The video transmitter in a drone's closed nose gives off 1.5 W and has too little surface of its own. Design the part beneath it that spreads this heat.

From the module's centre:
- Module: 33 x 16 mm, flat underneath, held by 1.4 mm screws 14 mm each side, which pass through this part into posts.
- Two shell posts, 3.9 mm across, stand 23 mm each side and 3.5 mm forward.
- Nose walls: 26 mm each side at 11 mm forward, widening to 30.5 mm at 3.5 mm behind.
- A lamp board crosses 12 mm forward. Leads rise more than 9 mm forward, within 15 mm of centre; keep that strip free.
- The tilt servo's leads pass beneath and rise just under 10 mm behind, near the centre.
- Hinge walls cut the rear corners, from 9.4 mm behind at 23 mm out to 5.3 mm behind at 34 mm out.
- Every gram counts.

Surface is what's missing, so the part is a flat plate that fills the nose. It is 58 mm wide and about 20 mm long, with some 9.5 cm² on each face against the module's 5.3.

Aluminium 5052 conducts well for its weight. At 0.5 mm thick the plate weighs about 1.3 g. Half the heat, 0.75 W, flowing 20 mm outward through an 18 x 0.5 mm section costs about 12 K, so the outer ends still work. Black anodising helps it radiate in still air. The module's final temperature has to be tested.

The outline is stepped back to 9 mm in front and ends 9 mm behind for the leads, and its rear corners are cut for the hinge walls. Holes of 5.2 mm clear the shell posts by over 0.6 mm all round, and 1.6 mm holes pass the module's screws. Being flat, the plate with its holes takes one stroke of a die.

The model, in build123d:

```python
"""Heat spreader."""

import math
from collections import namedtuple
from build123d import *

DRAFT = 1.0
Screw = namedtuple("Screw", "d pilot clear well boss")
SMALL_SCREW = Screw(1.4, 1.1, 1.6, 3.1, 3.2)
TOP_SCREWS = [(23, -55), (12.5, 50)]
VIDEO_Y = -51.5
VIDEO_HOLE_X = 14
SPREADER_PLAN = [(15, -9, 0.5), (15, -11.2, 1), (25.2, -11.2, 2), (29, 2, 2), (29, 5, 1), (22, 6.3, 2), (17.5, 9, 2)]
SPREADER_THICK, SPREADER_HOLE_D, SPREADER_HOLES = 0.5, 5.2, [(x, y - VIDEO_Y) for x, y in TOP_SCREWS[:1]]


def pair(*spots):
    """Each spot, and its mirror image on the left."""
    return [(side * x, y) for x, y in spots for side in (1, -1)]


def whole(half):
    """The corners of a symmetric outline from those of its right half."""
    return [*half, *((-x, y, r) for x, y, r in reversed(half) if x)]


def outline(corners, inset=0.0):
    """A sketch through corners (x, y) or (x, y, radius), drawn in by inset."""
    with BuildSketch() as sketch:
        Polygon(*(c[:2] for c in corners), align=None)
        for x, y, r in (c for c in corners if len(c) > 2 and c[2]):
            fillet(sketch.vertices().sort_by_distance((x, y, 0))[0], r)
        if inset:
            offset(amount=-inset, kind=Kind.INTERSECTION)
    return sketch.sketch


def discs(d, *spots):
    with BuildSketch() as sketch:
        with Locations(*spots or [(0, 0)]):
            Circle(d / 2)
    return sketch.sketch


def prism(sketch, start, end, draft=DRAFT, along="z", twin=False):
    """The sketch at start, extruded to end and narrowing by its draft. Along x the sketch is (y, z), along y it is (x, z). twin: on the left too."""
    plane, way = {"x": (Plane.YZ, 1), "y": (Plane.XZ, -1), "z": (Plane.XY, 1)}[along]
    solids, high = [], abs(end - start)
    for face in sketch.faces():
        solid = extrude(face, high, dir=(0, 0, 1), clean=False, mode=Mode.PRIVATE).solid()
        if draft:
            solid = solid.draft([f for f in solid.faces() if abs(f.normal_at().Z) < 0.5], Plane.XY, draft)
        if any(e.geom_type not in (GeomType.LINE, GeomType.CIRCLE) for e in solid.edges()) and draft:
            far = face.outer_wire().offset_2d(-high * math.tan(math.radians(draft)), Kind.INTERSECTION)
            solid = loft([face, Pos(0, 0, high) * Face(far)], ruled=True, clean=False, mode=Mode.PRIVATE).solid()
        solid = solid if way * (end - start) > 0 else solid.mirror(Plane.XY)
        solids.append(plane.offset(way * start) * solid)
    return solids + [s.mirror(Plane.YZ) for s in solids if twin]


def pad(*sizes, **options):
    add(prism(*sizes, **options))


def pocket(*sizes, **options):
    add(prism(*sizes, **options), mode=Mode.SUBTRACT)


with BuildPart() as part:
    pad(outline(whole(SPREADER_PLAN)), 0, SPREADER_THICK, 0)
    pocket(discs(SMALL_SCREW.clear, *pair((VIDEO_HOLE_X, 0))), 0, SPREADER_THICK, 0)
    pocket(discs(SPREADER_HOLE_D, *pair(*SPREADER_HOLES)), 0, SPREADER_THICK, 0)

result = part.part
```
